- Motor-side half of a crane-wheel gearbox. It carries the motor and lifts the whole drive, up to 20 kg, by a hook.
- Datum: joint face and output axis; y toward the motor axis, z toward the motor.
- Bearings from z 24: 40 × 12 at y 0, 32 × 10 at y 62.2; up to 1.6 kN each.
- Wheels: 107.2 mm across at y 0, to z 4.5; 81.3 mm at y 62.2, z 6 to 22.
- Motor at y 108.5, seat at z 48.5: nose 50 × 16.5 long, O-ring spigot 95 × 7, four M6 on a 115 circle at 45°. Its 15 mm pinion reaches z 7.
- Other half: M6 at (±42, 122), (±51.5, 65), (±31.5, −53); 6 mm dowels at (52, −33), (−52.5, 113).
- Four M8 bolts at (±49.5, ±49.5), heads on this side.
- Semi-fluid grease inside, rain outside; 3,000 a year.

The bearing seats must keep their size when warm, and the shape is hollow on both sides, so I cast it in iron in sand and bore the seats. The mould parts at z 26.5, where the outline is widest; the outside tapers 1° both ways. Walls are 5 mm, and rooms of 110.5 and 84.6 mm are milled 1.6 mm clear of the wheels.

The motor's pinion must not meet the wheel while the motor hangs loose. A ring in the neck takes the nose when the pinion is still 1.5 mm from the wheel. Its bore is 50.3 mm for the first 8 mm, then 50 mm to centre the motor. The 95.15 mm bore outside it only seals the O-ring. A 24 mm window passes the pinion, and two 5 mm holes drain the neck back into the case. The hook gets an 8 mm eye with a 15 mm hole, cast on at the top of the case.

The model, in build123d:

```python
"""Rear case."""

from math import acos, cos, degrees, radians, sin, tan
from build123d import *

DOWEL_FIT = 0.01
LEAD_IN = 0.5
CLEARANCE = {4: 4.5, 5: 5.5, 6: 6.6, 8: 9}
PITCH = {4: 0.7, 5: 0.8, 6: 1, 7: 0.75, 8: 1.25, 12: 1.5}
TAP_RUN_OUT = 3  # pitches of drilled hole under a thread
BEARINGS = {"6201": (12, 32, 10), "6202": (15, 35, 11), "6203": (17, 40, 12), "6205": (25, 52, 15)}
OUTPUT_FRONT, OUTPUT_REAR, MID_BEARING = BEARINGS["6205"], BEARINGS["6203"], BEARINGS["6201"]
OUTPUT_SEAL = (25, 47, 7)
SHIM, SPACER = 0.5, 2
OUTPUT_RELIEF_D, MID_RELIEF_D = 32, 25  # the seats' floors clear the inner rings
MOTOR_Y, MID_Y = 108.5, 62.2
MODULE_1 = 1
PINION_1 = 12
WHEEL_1 = 77
SHIFT_1 = 0.4
MODULE_2, PINION_2, WHEEL_2, SHIFT_2, FACE_2 = 1.5, 12, 68, 0.5, 22
HELIX_1 = degrees(acos(MODULE_1 * (PINION_1 + WHEEL_1) / 2 / (MOTOR_Y - MID_Y)))
HELIX_2 = degrees(acos(MODULE_2 * (PINION_2 + WHEEL_2) / 2 / MID_Y))
FIRST_WHEEL = (MODULE_1, WHEEL_1, HELIX_1, -SHIFT_1, 0)
OUTPUT_WHEEL = (MODULE_2, WHEEL_2, -HELIX_2, -SHIFT_2, 0)
FIRST_HUB = 16
CASE_W, CASE_BOTTOM, CASE_TOP, CASE_SHOULDER, SHOULDER_R = 120, 60, 128, 124, 7
REAR_DEPTH = 30
CASE_EDGE = 3
GASKET = 0.5
CASE_WALL = 5
CAST_DRAFT, POCKET_DRAFT, PAD_DRAFT, CAST_FILLET = 1, 1.5, 3, 2
MOUNT_CIRCLE = 140  # four M8 x 85 bolts of the end carriage
MOUNT = MOUNT_CIRCLE / 2 * cos(radians(45))
MOUNT_HOLES = [(sx * MOUNT, sy * MOUNT) for sx, sy in ((1, 1), (-1, 1), (-1, -1), (1, -1))]
BOSS_TOP = 44
BOSS_R = 8
TOP_SCREW, SIDE_SCREW, SCREW_BUMP_R = (42, 122), (51.5, 65), 8.5
BOTTOM_SCREW = (31.5, -53)
CASE_SCREWS = [(side * x, y) for x, y in (TOP_SCREW, SIDE_SCREW, BOTTOM_SCREW) for side in (1, -1)]
CASE_THREAD = 17.5
SCREW_BOSS_R = 7
SPOT_DEPTH = 0.5
DOWELS = [(52, -33), (-52.5, 113)]
DOWEL_D = 6
DOWEL_HOLE = 8
REAR_PAD_W, REAR_PAD_TOP, REAR_SEAT_D, REAR_SEAT_TOP = 73, 39.5, 63, 43
NECK_FRONT, NECK_AT = 26.5, 48.5
NECK_FLOOR, NECK_WINDOW_D, NECK_THREAD = 33, 24, 13.5
GUIDE_D, GUIDE_PLAY, GUIDE_MOUTH = 60, 0.3, 8  # a ring in the neck takes the motor's nose before the teeth meet, and then centres it
DRAINS, DRAIN_D = [(side * 23, 74.5) for side in (1, -1)], 5  # from the neck's cup back into the case
FLANGE_W, FLANGE_TOP, FLANGE_BOTTOM, FLANGE_R, FLANGE_CROWN = 108, 56, 57, 64.5, 180  # the 113 mm motor seat
FLANGE_CIRCLE = 115
SPIGOT_D, SPIGOT_L, O_RING_LEAD_IN, O_RING_PLAY = 95, 7, 1.2, 0.15  # in the neck the spigot only carries the O-ring
EYE_T, EYE_FRONT, EYE_TOP, EYE_R, EYE_EDGE, EYE_D, EYE_Y, EYE_Z = 8, 3, 164, 13, 1.5, 15, 150.5, 16
WHEEL_ROOM = 1.6  # the cast walls are milled so far clear of the teeth
BOLT_SEAT_D = 18  # DIN 974-1, for an M8 head on a washer
SEAL_SHOULDER = 2
FLOOR_RELIEF = 0.5
SEAT_PROUD = 1
FACE_AT = -GASKET - BOSS_TOP
OUTPUT_SEAL_AT = FACE_AT + LEAD_IN
OUTPUT_FRONT_AT = OUTPUT_SEAL_AT + OUTPUT_SEAL[2] + SEAL_SHOULDER + SHIM
OUTPUT_WHEEL_AT = OUTPUT_FRONT_AT + OUTPUT_FRONT[2] + SPACER
REAR_BEARINGS_AT = REAR_DEPTH - CASE_WALL - SEAT_PROUD
FIRST_WHEEL_AT = REAR_BEARINGS_AT - SPACER - FIRST_HUB
CORE_DRAFT = 2
NOSE_D = 50
NOSE_L = 16.5


def polar(r, angle):
    return (r * cos(radians(angle)), r * sin(radians(angle)))


def around(circle, first, count):
    return [polar(circle / 2, first + 360 * k / count) for k in range(count)]


def lean(height, angle):
    return height * tan(radians(angle))


FLANGE_SCREWS = around(FLANGE_CIRCLE, 45, 4)


def half_section(points, rounds=(), radius=0):
    """Half a section through (radius, z) points, to revolve about z; the corners numbered in rounds get the radius."""
    with BuildSketch(Plane.XZ) as half:
        Polygon(*points, align=None)
        if rounds:
            fillet([half.vertices().sort_by_distance((*points[k], 0))[0] for k in rounds], radius)
    return half.sketch


def bore_tool(steps, way=1, lead_in=LEAD_IN):
    """What a stepped bore removes. steps: (diameter, depth) from its mouth at z = 0, toward way; the mouth has a lead-in."""
    mouth = steps[0][0] / 2 + lead_in
    points, start = [(0, -way), (mouth + 1, -way)], lead_in
    for d, depth in steps:
        points += [(d / 2, way * start), (d / 2, way * depth)]
        start = depth
    with BuildPart() as tool:
        revolve(half_section([*points, (0, way * start)]), Axis.Z)
    return tool.part


def drilled_depth(size, thread):
    return thread + TAP_RUN_OUT * PITCH[size]


def drill_point(d):
    return d / 2 * tan(radians(20))


def tapped_tool(size, thread, way=1):
    """What a blind tapped hole removes, from its mouth at z = 0 toward way."""
    core, depth = size - PITCH[size], drilled_depth(size, thread)
    points = [(0, -1), (size / 2, -1), (size / 2, thread), (core / 2, thread), (core / 2, depth), (0, depth + drill_point(core))]
    with BuildPart() as tool:
        revolve(half_section([(r, way * z) for r, z in points]), Axis.Z)
    return tool.part


def drafted(sketch, z0, z1, angle, edge=0):
    """A sketch raised from z0 to z1, narrowing by the draft angle, its far edge rounded."""
    way = (0, 0, 1 if z1 > z0 else -1)
    with BuildPart() as block:
        extrude(Pos(0, 0, z0) * sketch, abs(z1 - z0), dir=way)
        if angle:
            draft(block.faces() - block.faces().filter_by(Plane.XY), Plane((0, 0, z0), z_dir=way), angle)
        if edge:
            fillet(block.edges().filter_by_position(Axis.Z, z1 - 0.01, z1 + 0.01), edge)
    return block.part


def disc(d, at=(0, 0)):
    with BuildSketch() as face:
        with Locations(at):
            Circle(d / 2)
    return face.sketch


def plate(length, width, radius, at=(0, 0)):
    with BuildSketch() as face:
        with Locations(at):
            RectangleRounded(length, width, radius)
    return face.sketch


def corners(sketch):
    """The vertices of a sketch at which its outline breaks."""
    found = []
    for vertex in sketch.vertices():
        ways = [e.tangent_at(end) for e in sketch.edges() for end in (0, 1) if (e.position_at(end) - Vector(vertex)).length < 1e-4]
        if len(ways) == 2 and abs(ways[0].dot(ways[1])) < 0.999:
            found.append(vertex)
    return found


def pitch_r(gear):
    module, teeth, helix, *_ = gear
    return module * teeth / 2 / cos(radians(helix))


def tip_r(gear):
    return pitch_r(gear) + gear[0] * (1 + gear[3]) - gear[4]


def case_outline(grow=0.0):
    with BuildSketch() as outline:
        with Locations((0, -CASE_BOTTOM)):
            Rectangle(CASE_W, CASE_BOTTOM + CASE_SHOULDER, align=(Align.CENTER, Align.MIN))
        fillet(outline.vertices().group_by(Axis.Y)[0], CASE_BOTTOM - MOUNT)
        fillet(outline.vertices().group_by(Axis.Y)[-1], SHOULDER_R)
        Rectangle(2 * TOP_SCREW[0], CASE_TOP, align=(Align.CENTER, Align.MIN))
        with Locations(*CASE_SCREWS[:2]):
            Circle(SCREW_BUMP_R)
        fillet(corners(outline.sketch_local), CAST_FILLET)
        if grow:
            offset(amount=grow)
    return outline.sketch


def case_pocket():
    """The room for the gears, between the bosses of bolts, screws and dowels."""
    inner, top = CASE_W / 2 - CASE_WALL, CASE_TOP - CASE_WALL
    bolt, side, corner = MOUNT - BOSS_R - 0.2, SIDE_SCREW[0] - SCREW_BOSS_R, TOP_SCREW[0] - SCREW_BOSS_R
    half = [(inner, 0), (inner, MOUNT - 14), (bolt, MOUNT - 6), (bolt, MOUNT + 1.5), (side, MID_Y - 3), (side, SIDE_SCREW[1] + 5), (inner, SIDE_SCREW[1] + 12), (inner, top - 21), (corner, top - 9), (corner, top)]
    with BuildSketch() as pocket:
        with BuildLine():
            FilletPolyline(*half, *[(-x, y) for x, y in reversed(half)], radius=2 * CAST_FILLET)
            ThreePointArc((-inner, 0), (0, -inner), (inner, 0))
        make_face()
    return pocket.sketch


def arch(width, y0, y1):
    """A pad that runs from y0 to y1 and ends there in a half round."""
    with BuildSketch() as pad:
        with Locations((0, (y0 + y1) / 2)):
            Rectangle(width, abs(y1 - y0))
        with Locations((0, y1)):
            Circle(width / 2)
    return pad.sketch


def flange_outline(grow=0.0):
    with BuildSketch() as outline:
        Circle(FLANGE_R + grow)
        with Locations((0, FLANGE_TOP + grow)):
            Rectangle(FLANGE_W + 2 * grow, 4 * FLANGE_R, align=(Align.CENTER, Align.MAX), mode=Mode.INTERSECT)
        with Locations((0, FLANGE_CROWN - FLANGE_BOTTOM)):
            Circle(FLANGE_CROWN + grow, mode=Mode.INTERSECT)
        fillet(outline.vertices(), 6 + grow)
    return outline.sketch


def concave_at(part, z):
    """The edges round the feet of whatever stands on the largest face at height z."""
    face = part.faces().filter_by(Plane.XY).filter_by_position(Axis.Z, z - 0.01, z + 0.01).sort_by(SortBy.AREA)[-1]
    return [edge for wire in face.inner_wires() for edge in wire.edges()]


REAR_BORES = [
    (0, [(OUTPUT_REAR[1], OUTPUT_REAR[2]), (OUTPUT_RELIEF_D, OUTPUT_REAR[2] + FLOOR_RELIEF)]),
    (MID_Y, [(MID_BEARING[1], MID_BEARING[2]), (MID_RELIEF_D, MID_BEARING[2] + FLOOR_RELIEF)]),
]
OUTPUT_ROOM_D, FIRST_ROOM_D = (round(2 * (tip_r(gear) + WHEEL_ROOM) + 0.05, 1) for gear in (OUTPUT_WHEEL, FIRST_WHEEL))
REAR_ROOMS = [(0, OUTPUT_ROOM_D, OUTPUT_WHEEL_AT + FACE_2 + 1), (MID_Y, FIRST_ROOM_D, FIRST_WHEEL_AT + FIRST_HUB + 0.5)]
SPIGOT_BORE = [(SPIGOT_D + O_RING_PLAY, SPIGOT_L + LEAD_IN)]
GUIDE_BORE = [(NOSE_D + GUIDE_PLAY, GUIDE_MOUTH), (NOSE_D, NOSE_L + LEAD_IN)]
NECK_CUP_D = SPIGOT_D - 4


def dowel_tool(d, way):
    """A reamed dowel hole, and the drilled end under it."""
    pilot, depth = DOWEL_D - 0.2, DOWEL_HOLE + 1.5
    points = [(0, 0), (d / 2 + 0.4, 0), (d / 2, 0.4), (d / 2, DOWEL_HOLE), (pilot / 2, DOWEL_HOLE), (pilot / 2, depth), (0, depth + drill_point(pilot))]
    with BuildPart() as tool:
        revolve(half_section([(r, way * z) for r, z in points]), Axis.Z)
    return tool.part


def lifting_eye():
    with BuildPart() as eye:
        with BuildSketch(Plane.YZ) as side:
            root, brow = CASE_TOP - 2, EYE_TOP - lean(NECK_FRONT - EYE_FRONT, CAST_DRAFT)
            Polygon((root, EYE_FRONT), (brow, EYE_FRONT), (EYE_TOP, NECK_FRONT), (root, NECK_FRONT), align=None)
            fillet(side.vertices().sort_by_distance((brow, EYE_FRONT, 0))[0], EYE_R)
        extrude(amount=EYE_T / 2, both=True)
        draft(eye.faces().filter_by(Plane.YZ), Plane((0, 0, NECK_FRONT), z_dir=(0, 0, -1)), CAST_DRAFT)
        fillet([e for e in eye.edges() if abs(e.center().X) > 1 and e.center().Y > CASE_TOP and e.center().Z < NECK_FRONT - 1], EYE_EDGE)
    return eye.part


def blended_neck(stock):
    """The neck, blended into the back of the case up to the case's shoulders."""
    neck = drafted(Pos(0, MOTOR_Y) * flange_outline(lean(NECK_AT - NECK_FRONT, CAST_DRAFT)), NECK_FRONT, NECK_AT + stock, CAST_DRAFT)
    shoulders = Plane.XZ.offset(CASE_EDGE - CASE_SHOULDER)
    with BuildPart() as blend:
        extrude(Pos(0, 0, REAR_DEPTH) * plate(CASE_W - 2 * CASE_EDGE, 2 * FLANGE_R, 1, (0, MOTOR_Y)), -1)
        add(neck)
        fillet(concave_at(blend.part, REAR_DEPTH), CAST_FILLET)
        split(bisect_by=shoulders, keep=Keep.TOP)
    with BuildPart() as overhang:
        add(neck)
        split(bisect_by=shoulders, keep=Keep.BOTTOM)
        add(blend.part)
    return overhang.part


def rear_skin(stock=0.0):
    """The outside of the rear case as cast, with the cup and the guide ring in its neck; it is widest at the neck's front face, where the mould parts."""
    widest = case_outline(lean(NECK_FRONT, CAST_DRAFT))
    with BuildPart() as case:
        add(drafted(widest, NECK_FRONT, REAR_DEPTH, CAST_DRAFT, CASE_EDGE))
        add(drafted(widest, NECK_FRONT, -stock, CAST_DRAFT))
        add(drafted(arch(REAR_PAD_W, MID_Y, 0), REAR_DEPTH, REAR_PAD_TOP, PAD_DRAFT, CAST_FILLET))
        fillet(concave_at(case.part, REAR_DEPTH), CAST_FILLET)
        add(drafted(disc(REAR_SEAT_D), REAR_PAD_TOP, REAR_SEAT_TOP, 10, 1))
        fillet(concave_at(case.part, REAR_PAD_TOP), CAST_FILLET)
        add(blended_neck(stock))
        add(lifting_eye())
        with BuildSketch(mode=Mode.PRIVATE) as cup:
            add(disc(NECK_CUP_D, (0, MOTOR_Y)))
            add(disc(MID_BEARING[1] + 2 * CASE_WALL, (0, MID_Y)), mode=Mode.SUBTRACT)
            fillet(cup.vertices().filter_by_position(Axis.Y, 0, MOTOR_Y - 10), 2 * CAST_FILLET)
        add(drafted(cup.sketch, NECK_AT - SPIGOT_L - LEAD_IN, NECK_FLOOR, PAD_DRAFT, CAST_FILLET), mode=Mode.SUBTRACT)
        add(drafted(disc(NECK_CUP_D + 1, (0, MOTOR_Y)), NECK_AT + stock, NECK_AT - SPIGOT_L - LEAD_IN, CORE_DRAFT), mode=Mode.SUBTRACT)
        add(drafted(disc(GUIDE_D, (0, MOTOR_Y)), NECK_FLOOR - 1, NECK_AT + stock, CORE_DRAFT))
    return case.part


def rear_room(stock=0.0):
    """The hollow of the rear case, round the bearing seats."""
    floor = REAR_DEPTH - CASE_WALL
    with BuildPart() as room:
        add(drafted(case_pocket(), -stock, floor, POCKET_DRAFT, CAST_FILLET))
        for y, steps in REAR_BORES:
            add(drafted(disc(steps[0][0] + 2 * CASE_WALL, (0, y)), floor + 1, REAR_BEARINGS_AT, 30), mode=Mode.SUBTRACT)
    return room.part


with BuildPart() as spigot_room:
    add(bore_tool(SPIGOT_BORE, -1, O_RING_LEAD_IN))
    Hole(GUIDE_D / 2 + 3)
with BuildPart() as case:
    add(rear_skin())
    add(rear_room(), mode=Mode.SUBTRACT)
    for y, d, depth in REAR_ROOMS:
        extrude(disc(d, (0, y)), depth, mode=Mode.SUBTRACT)
    for y, steps in REAR_BORES:
        with Locations((0, y, REAR_BEARINGS_AT)):
            add(bore_tool(steps), mode=Mode.SUBTRACT)
    with Locations((0, MOTOR_Y, NECK_AT)):
        add(spigot_room.part, mode=Mode.SUBTRACT)
        add(bore_tool(GUIDE_BORE, -1), mode=Mode.SUBTRACT)
        Hole(NECK_WINDOW_D / 2)
        with Locations(*FLANGE_SCREWS):
            add(tapped_tool(6, NECK_THREAD, -1), mode=Mode.SUBTRACT)
    with Locations(*[(x, y, NECK_FLOOR) for x, y in DRAINS]):
        Hole(DRAIN_D / 2, NECK_FLOOR - REAR_BEARINGS_AT)
    with Locations(*[(x, y, REAR_DEPTH) for x, y in MOUNT_HOLES]):
        CounterBoreHole(CLEARANCE[8] / 2, BOLT_SEAT_D / 2, SPOT_DEPTH)
    with Locations(*CASE_SCREWS):
        add(tapped_tool(6, CASE_THREAD), mode=Mode.SUBTRACT)
    with Locations(*DOWELS):
        add(dowel_tool(DOWEL_D - DOWEL_FIT, 1), mode=Mode.SUBTRACT)
    with Locations(Plane.YZ * Pos(EYE_Y, EYE_Z)):
        Hole(EYE_D / 2, EYE_T)

result = case.part
```
